- Holds an ultrasonic sensor that measures the distance from a print head to the wall. One sits on top of the head and one underneath: 600 a year.
- Datum: the head's surface, below the sensor's mounting plane; x away from the wall, z out of the surface.
- Sensor: M12 × 1 barrel, 25 g, clamped between two nuts 17.3 mm across corners. Its axis is level, along x, at z = 13.
- Threads in the head: two M3, 12 mm from the mounting plane on the wall side and 12 mm apart.
- The upper sensor lies under a hood with 25.8 mm of clear height.
- Someone may tug the sensor's cable with 20 N, in line with the barrel.
- The head moves up and down at 0.5 m/s.

An angle with one fold is enough. The sensor itself weighs next to nothing, so the cable tug governs: 20 N at 13 mm is 0.26 N m, or 31 MPa on a 22 mm wide strip of 1.5 mm sheet.

The nuts set the outline. They need 17.3 mm, so the strip is 22 mm wide and the upright 24 mm high, which fits under the hood. Below, the nut's corner ends 4.3 mm above the head, clear of the bend.

The foot is 18 mm long and points towards the wall, with its two screws under the sensor's barrel, where low button heads have room. The sheet is 304, laser-cut and left bare. The shape is symmetrical from side to side, so one piece serves both places.

The model, in build123d:

```python
"""Sensor bracket."""

from build123d import *

CUT = Mode.SUBTRACT
CLEAR = {3: 3.4, 4: 4.5, 5: 5.5, 6: 6.6, 8: 9, 12: 12.3, 16: 16.3, 20: 20.3}
SENSOR_H = 13
SENSOR_T = 1.5
SENSOR_SCREWS = [(-12, -6), (-12, 6)]
FACING = {"+Z": Rot(0, 0, 0), "-Z": Rot(180, 0, 0), "+Y": Rot(-90, 0, 0), "-Y": Rot(90, 0, 0), "+X": Rot(0, 90, 90), "-X": Rot(0, -90, -90)}


def both(size):
    return -size, size


def point(axis, level, spot):
    return {"X": (level, *spot), "Y": (spot[0], level, spot[1]), "Z": (*spot, level)}[axis]


def seats(way, level, spots):
    return [Pos(*point(way[1], level, spot)) * FACING[way] for spot in spots]


def push(sketch, axis, span, mode=Mode.ADD):
    """Extrudes a sketch along an axis, from one level to the other."""
    low, high = sorted(span)
    plane = {"X": Plane.YZ.offset(low), "Y": Plane.XZ.offset(-high), "Z": Plane.XY.offset(low)}[axis]
    extrude(plane * sketch, amount=high - low, dir=plane.z_dir, mode=mode)


def rods(axis, spots, d, span, mode=Mode.ADD):
    with Locations(*seats("+" + axis, sum(span) / 2, spots)):
        Cylinder(d / 2, abs(span[1] - span[0]), mode=mode)


def holes(axis, spots, d, span):
    rods(axis, spots, d, span, CUT)


def folded(axis, line, t, span):
    """Sheet bent along a line of corners, with an inside radius of one thickness; the metal lies to the left of the line."""
    near = [Vector(p) for p in line]
    left = [(b - a).normalized().rotate(Axis.Z, 90) for a, b in zip(near, near[1:])]
    far = [p + (a + b) * t / (1 + a.dot(b)) for p, a, b in zip(near, left[:1] + left, left + left[-1:])]
    with BuildSketch() as s:
        Polygon(*near, *far[::-1], align=None)
        for k in range(1, len(near) - 1):
            outer, inner = (near[k], far[k]) if left[k - 1].cross(left[k]).Z > 0 else (far[k], near[k])
            fillet(s.vertices().sort_by_distance(outer)[0], 2 * t)
            fillet(s.vertices().sort_by_distance(inner)[0], t)
    push(s.sketch, axis, span)


with BuildPart() as p:
    folded("Y", [(-18, 0), (0, 0), (0, 24)], SENSOR_T, both(11))
    holes("X", [(0, SENSOR_H)], CLEAR[12], (-SENSOR_T, 0))  # M12 x 1 sensor
    holes("Z", SENSOR_SCREWS, CLEAR[3], (0, SENSOR_T))

result = p.part
```
